- Holds five steel splitter plates over a switch jaw and sends the arc's gas rearward. 690 V, 250 A.
- Datum: x from the switch's middle, y from the pole's centre, z from the deck it stands on.
- Deck: 1.8 mm thick, with holes at x 71.3 to 81.2, y 16.8 to 19.6 on both sides.
- A slotted wall stands behind it at x 81.2, 17 mm high over its middle 31 mm.
- Plates: 30 mm wide, 1.2 thick, x 52.8 to 81, undersides at z 2, 5, 8, 11 and 14, with an 8 mm wide notch from the front for the blade. They must be easy to load by hand.
- A 6 mm thick fuse blade passes up and down through it, from the front as far as x 67.5.
- Parts of the cover hang down to z 19.5.
- 60,000 a year.

Hot gas and plates pull this part two ways: it must be closed round the arc, yet open to load. I leave the back open. The plates slide in from there along grooves, and the wall behind then shuts them in. The mould's core draws the same way, so it needs no slides.

The material is glass-filled, flame-retardant PA6. Roof and front wall are 1.8 mm thick. Grooves 1.75 mm high at the back, drafted to 1.26 mm at the front wall, leave the 1.2 mm plates only 0.06 mm of play there. That is too little for easy loading by hand: with 0.1 mm lost to the tolerances of sheet, plating and moulding, a plate sticks over 2 mm short of the front wall, and the wall behind allows 0.2 mm. The grooves must be made 0.2 mm higher, 1.95 mm at the back and 1.46 mm at the front, which gives 0.26 mm of play and keeps 1.05 mm of plastic between them. The blade slot is 8 mm wide and runs to x 68.5, 1 mm past the blade's tip. Its upper edges are chamfered to lead the blade in on closing.

The roof runs on 2.2 mm over the wall behind, so the gas goes through the wall's slots rather than up. On each side a 1.4 mm band runs down through the deck and hooks under it by 0.6 mm: the barb is 0.8 mm long, but the band stands 0.2 mm off the hole's edge. The chute simply presses in.

The part in OpenSCAD (millimetres):

```openscad
// Arc chute. The deck it stands on is at z = 71 here, not at z = 0 as in the brief.

$fn = 96;

DRAFT = 0.5;
SHUT_OFF = 3.5;
PLAY = 0.2;
RIB = 2;
BARB = 0.8;
SKIN = 1.8;
DECK = 71;
BLADE_SLOT = 8;
LEAD_IN = 1.4;
CHUTE = [51, 81];
CHUTE_WIDE = 34;
CHUTE_TOP = 90;
CHUTE_SLOT_END = 68.5;
BAND_X = 71.5;
BAND = 1.4;
ARC_LEVELS = [73:3:85];
ARC_THICK = 1.2;
ARC_WIDE = 30;

half = CHUTE_WIDE / 2;
under = DECK - SKIN - PLAY;
eps = 0.01;

function lean(height, angle = DRAFT) = height * tan(angle);

// A trapezoid that is wide across at z[0] and grows toward z[1].
function tapered(x, wide, z, angle = SHUT_OFF) =
    let (far = wide / 2 + lean(abs(z[1] - z[0]), angle))
    [[x - wide / 2, z[0]], [x + wide / 2, z[0]], [x + far, z[1]], [x - far, z[1]]];

// Extrudes a convex YZ profile from x[0] to x[1], narrowing on the way.
// A negative draft makes it grow, with round corners.
module rise(x, draft = DRAFT) {
    forward = x[1] > x[0];
    rotate([90, 0, 90])
        hull() {
            translate([0, 0, forward ? x[0] : x[0] - eps])
                linear_extrude(eps)
                    offset(delta = -lean(eps, draft))
                        children();
            translate([0, 0, forward ? x[1] - eps : x[1]])
                linear_extrude(eps)
                    offset(r = -lean(abs(x[1] - x[0]), draft))
                        children();
        }
}

// The room in an arc chute, with a groove each side for each plate
module chute_room() {
    depth = [CHUTE[1] + eps, CHUTE[0] + SKIN];
    height = CHUTE_TOP - DECK + 6;
    rise(depth)
        translate([-(ARC_WIDE - 2) / 2, CHUTE_TOP - SKIN - height])
            square([ARC_WIDE - 2, height]);
    for (z = ARC_LEVELS)
        rise(depth)
            translate([0, z + ARC_THICK / 2])
                square([ARC_WIDE + 0.7, ARC_THICK + 0.55], center = true);
}

// A band that runs on as a hook under the deck
module hook() {
    difference() {
        union() {
            rise([CHUTE[1], BAND_X])
                polygon([[half - 1, CHUTE_TOP], [half - 1, under],
                         [half + BAND, under], [half + BAND, CHUTE_TOP]]);
            rise([CHUTE[1], BAND_X])
                polygon([[half - BARB, DECK], [half - BARB, under - 0.6],
                         [half + 0.4, under - 3], [half + BAND, under - 3],
                         [half + BAND, DECK]]);
        }
        // The notch that takes the edge of the deck
        rise([CHUTE[1] + eps, BAND_X - eps], -DRAFT)
            translate([half - 2, under])
                square([2, DECK - under]);
    }
}

module chute() {
    difference() {
        union() {
            difference() {
                union() {
                    rise([CHUTE[1], CHUTE[0]])
                        translate([-half - PLAY, DECK])
                            square([CHUTE_WIDE + 2 * PLAY, CHUTE_TOP - DECK]);
                    // A band on each side runs on as a hook under the deck
                    hook();
                    mirror([0, 1, 0]) hook();
                }
                chute_room();
            }
            // The roof runs on over the exhaust slots
            rise([CHUTE[1] - eps, CHUTE[1] + PLAY + RIB])
                translate([0, CHUTE_TOP - SKIN / 2])
                    square([CHUTE_WIDE - 3, SKIN], center = true);
        }
        // The roof's own slot is chamfered to lead the blade in
        rise([CHUTE[0] - 1, CHUTE_SLOT_END])
            polygon(tapered(0, BLADE_SLOT, [CHUTE_TOP - LEAD_IN - PLAY, CHUTE_TOP + 1], 45));
        translate([0, 0, 2 * DECK - CHUTE_TOP])
            linear_extrude(2 * (CHUTE_TOP - DECK) + 1)
                polygon([for (p = tapered(0, BLADE_SLOT, [CHUTE_SLOT_END, CHUTE[0] - 1], DRAFT))
                    [p[1], p[0]]]);
    }
}

chute();
```
